Each of two lifting chains on a pallet stacker ends in an M16 threaded anchor, and this part ties that anchor to the fork carriage. The chain hangs vertically, 44 in front of the face of the carriage's 40 mm cross bar. A side plate of the carriage stands 25 outboard of the chain's line. The anchor is adjusted by nuts, 24 across flats, above and below the part. The pull reaches 8 kN when the full load sits 100 off the middle, and it repeats at every lift. The joint to the bar is welded. We use 600 a year.

It is a short cantilever: 8 kN at 44 mm gives 0.35 kN m at the weld. A block of S355 flat bar, 50 wide and 25 thick, has a modulus of 5200 mm³ there, so the stress is 68 MPa, modest for a welded part loaded at every lift.

The width comes from the side plate: 25 each side of the chain just reaches it, and leaves a broad seat for the nuts. The block is 68 long, which puts 24 of metal in front of the hole's centre. A 17.5 hole lets the anchor slide through while the chains are equalised, so no thread is cut in the lug. Sawing and one drilled hole finish it.

CAD program (build123d, mm):

```python
"""Chain lug."""

from build123d import *

SHEAVE_Y = 350
SHEAVE_PITCH = 100
CHAIN_REAR = SHEAVE_Y + SHEAVE_PITCH / 2
HEEL_Y = 484
BAR_T = 40
BAR_Y = HEEL_Y - BAR_T
LUG_T = 25
LUG_WIDE = 50
LUG_LONG = 68
CLEAR = {3: 3.4, 4: 4.5, 5: 5.5, 6: 6.6, 8: 9, 10: 11, 12: 13.5, 16: 17.5}
ORIGIN = (0, 0, 0)
UP = (0, 0, 1)
LEFT = (1, 0, 0)
STANDING = (Align.CENTER, Align.CENTER, Align.MIN)


def on(point, way):
    """A place at a point with its z along a way, and its x level."""
    way = Vector(way).normalized()
    level = Vector(UP).cross(way)
    return Plane(origin=point, x_dir=level if level.length > 1e-6 else LEFT, z_dir=way).location


def block(x, y, z, mode=Mode.ADD):
    """A box between two values on each axis."""
    with Locations((sum(x) / 2, sum(y) / 2, sum(z) / 2)):
        Box(abs(x[1] - x[0]), abs(y[1] - y[0]), abs(z[1] - z[0]), mode=mode)


def boss(d, points, way, long, mode=Mode.ADD):
    with Locations(*[on(p, way) for p in points]):
        Cylinder(d / 2, long, align=STANDING, mode=mode)


def holes(d, points, way, deep):
    boss(d, points, way, deep, Mode.SUBTRACT)


with BuildPart() as lug:
    block((-LUG_WIDE / 2, LUG_WIDE / 2), (BAR_Y - CHAIN_REAR - LUG_LONG, BAR_Y - CHAIN_REAR), (0, LUG_T))
    holes(CLEAR[16], [ORIGIN], UP, LUG_T)

result = lug.part
```
